- Job: one of two feet that carry a floor-standing vacuum pump of 45 kg and let it be bolted to a cart.
- Datum: the joint between motor and pump body, lengths positive towards the oil end. The pump reaches from -297 to +323 mm; its centre of mass is at 58 mm.
- The body's flat underside runs from 0 to 100 mm. Over each foot it has two M8 threads, 16.5 mm deep, at 34 and 68 mm, 65 mm from the pump's middle plane. The body's side is 85 mm from that plane.
- Nothing else holds the foot. The motor overhangs its front and an oil box its rear. Above the foot, the box's flange clears the underside by 0.5 mm and the rest of the box by at least 4 mm.
- On an uneven floor the pump may rock on two diagonal corners.
- Floor screws are M8, put in from above with the pump in place.
- Indoors, with oil drips and wet cleaning.
- 4,800 a year.

The foot is a beam held only at the body, so I want a closed section that needs no welding: 40 x 20 x 1.5 mm steel tube, sawn to 370 mm, drilled and powder coated. At 40 mm wide, centred on the threads, it ends flush with the body's side.

It reaches 175 mm ahead of the joint. Rocking on a diagonal, the front tip carries about 165 N. At the body's edge that gives 165 × 175 / 1,150 mm³ = 25 MPa, far below yield.

Both ends are mitred by 24 mm, so the top wall is gone above the floor holes. These are 9 mm, 10 mm from each tip; a short hexagon screw goes in at the open end, and a flat spanner turns it there. The mitre leaves sharp 40° edges just where fingers put that screw in, so all sawn edges lose 0.3 mm, inside and out, before coating. The powder then covers them better too.

The body screws pass 9 mm holes in the top wall. Their heads enter through 16 mm holes in the bottom wall and seat inside the tube, clear of the floor. Clamping on one wall doesn't crush the section.

The part in CadQuery (millimetres):

```python
"""Skid, lying as in use.

Y is up from its underside. Z runs along it towards the oil end, from its middle,
which lies SKID_Z to the oil side of the joint between motor and body.
"""

import cadquery as cq

SKID_W, SKID_H, SKID_WALL, SKID_L, SKID_MITRE, SKID_Z = 40, 20, 1.5, 370, 24, 10
SKID_SCREWS = (34, 68)
FLOOR_HOLE = SKID_L / 2 - 10
EDGE_BREAK = 0.3  # on all sawn edges, inside and out, before coating; cut but not drawn


def drill(places, d, depth):
    """Drills for holes that go up from the skid's underside, at places along its length."""
    return cq.Workplane("XZ").pushPoints([(0, z) for z in places]).circle(d / 2).extrude(-depth)


bore = (
    cq.Workplane("XY", origin=(0, SKID_H / 2, 0))
    .box(SKID_W - 2 * SKID_WALL, SKID_H - 2 * SKID_WALL, SKID_L)
    .edges("|Z")
    .fillet(2 - SKID_WALL)
)
mitre = (
    cq.Workplane("ZY")
    .polyline([
        (-SKID_L / 2, 0),
        (SKID_L / 2, 0),
        (SKID_L / 2 - SKID_MITRE, SKID_H),
        (SKID_MITRE - SKID_L / 2, SKID_H),
    ])
    .close()
    .extrude(SKID_W, both=True)
)
screws = [z - SKID_Z for z in SKID_SCREWS]

result = (
    cq.Workplane("XY", origin=(0, SKID_H / 2, 0))
    .box(SKID_W, SKID_H, SKID_L)
    .edges("|Z")
    .fillet(2)
    .cut(bore)
    .intersect(mitre)
    .cut(drill([FLOOR_HOLE, -FLOOR_HOLE], 9, SKID_WALL))  # Floor bolts
    .cut(drill(screws, 9, SKID_H))  # Block screws
    .cut(drill(screws, 16, SKID_WALL))  # Way in for their heads
)
```
